Design the outer insulator of a 400 V transformer bushing. It holds a live stem clear of the earthed tank cover. Heights are from the cover's top.

- Cover: 6 mm thick, hole 45 mm.
- Stem: M20, on the hole's axis, 231 V to earth, 455 A.
- A flat seal, 74 mm outside and 43 mm inside, lies on the cover and is squeezed to 3.2 mm by the insulator.
- Below the cover an inner insulator has a 45 mm recess, open at −9.2 mm and with its floor at −21 mm. The two should overlap there, so that no straight gap leads from stem to cover.
- On top sits a stop ring, 44 mm outside and 34 mm inside, which brings down the nut's force.
- Outside: rain and dirt, −25 to +40 °C. Inside: nitrogen and oil vapour to about 100 °C.
- 1,500 a year, in sets of three.

Rain outside and hot oil vapour inside call for glazed porcelain. The shape is round throughout, so it is turned from an extruded blank before firing.

A 43 mm spigot centres it in the cover and runs down to −18 mm. It enters the inner insulator's recess by 8.8 mm, so the stem is screened from the edge of the hole. Firing may change sizes by 3%: the spigot then reaches 44.3 mm, still under the cover hole's 45, and the 22 mm bore shrinks to 21.3 mm, still over the stem's 20. A tight recess needs a matched spigot.

The base is 78 mm wide. With its lower edge rounded 2 mm, it bears flat on the whole 74 mm seal.

Above it, a 48 mm neck carries one 72 mm shed. The shed's top slopes down outward, so water runs off, and it keeps falling rain from the neck beneath. Its underside slopes down outward too, from 40 mm at the neck to 36 mm at the rim. With the rim's lower edge at 42 mm, 2 mm above the neck's end, drops that cling to the rim would run back in and wet the neck. Rounded 2.5 mm, the edge still hangs 1.5 mm below the highest part of the underside, so they drip off there. The top is 44 mm wide, to match the stop ring.

The model, in CadQuery:

```python
"""LV insulator."""

import cadquery as cq

SEAT_Z = 3.2
SHED_RIM = 2
STEM, HOLE, BASE, NECK, SHED, CAP = 20, 45, 78, 48, 72, 44  # 1 kV / 630 A
LV_BASE_H = 19
LV_NECK_Z = 31
LV_SHED_Z = 45
LV_TOP = 59
LV_SHED_ROOT, LV_SHED_DRIP, LV_SHED_RISE = -5, -9, 10  # the rim hangs below the root, so that drops fall from it
LV_SPIGOT_END = -18


def outline(corners):
    """A closed sketch through (u, v) corners; a third number rounds that corner."""
    points = [corner[:2] for corner in corners]
    sketch = cq.Sketch().polygon(points + points[:1])
    for u, v, radius in (corner for corner in corners if len(corner) == 3):
        sketch.vertices(cq.selectors.NearestToPointSelector((u, v, 0))).fillet(radius).reset()
    return sketch


def turned(profile):
    """A body of revolution about z from its (r, z) half section."""
    return cq.Workplane("XZ").placeSketch(outline(profile)).revolve(360, (0, 0, 0), (0, 1, 0))


bore, spigot, base, neck, shed, cap = (d / 2 for d in (STEM + 2, HOLE - 2, BASE, NECK, SHED, CAP))

result = turned([
    (bore, LV_SPIGOT_END),
    (spigot, LV_SPIGOT_END, 1),
    (spigot, SEAT_Z),
    (base, SEAT_Z, 2),
    (base, LV_BASE_H, 7),
    (neck, LV_NECK_Z, 4),
    (neck, LV_SHED_Z + LV_SHED_ROOT, 4),
    (shed, LV_SHED_Z + LV_SHED_DRIP, 2.5),
    (shed, LV_SHED_Z + SHED_RIM, 3),
    (cap, LV_SHED_Z + LV_SHED_RISE, 3),
    (cap, LV_TOP, 1),
    (bore, LV_TOP),
])
```
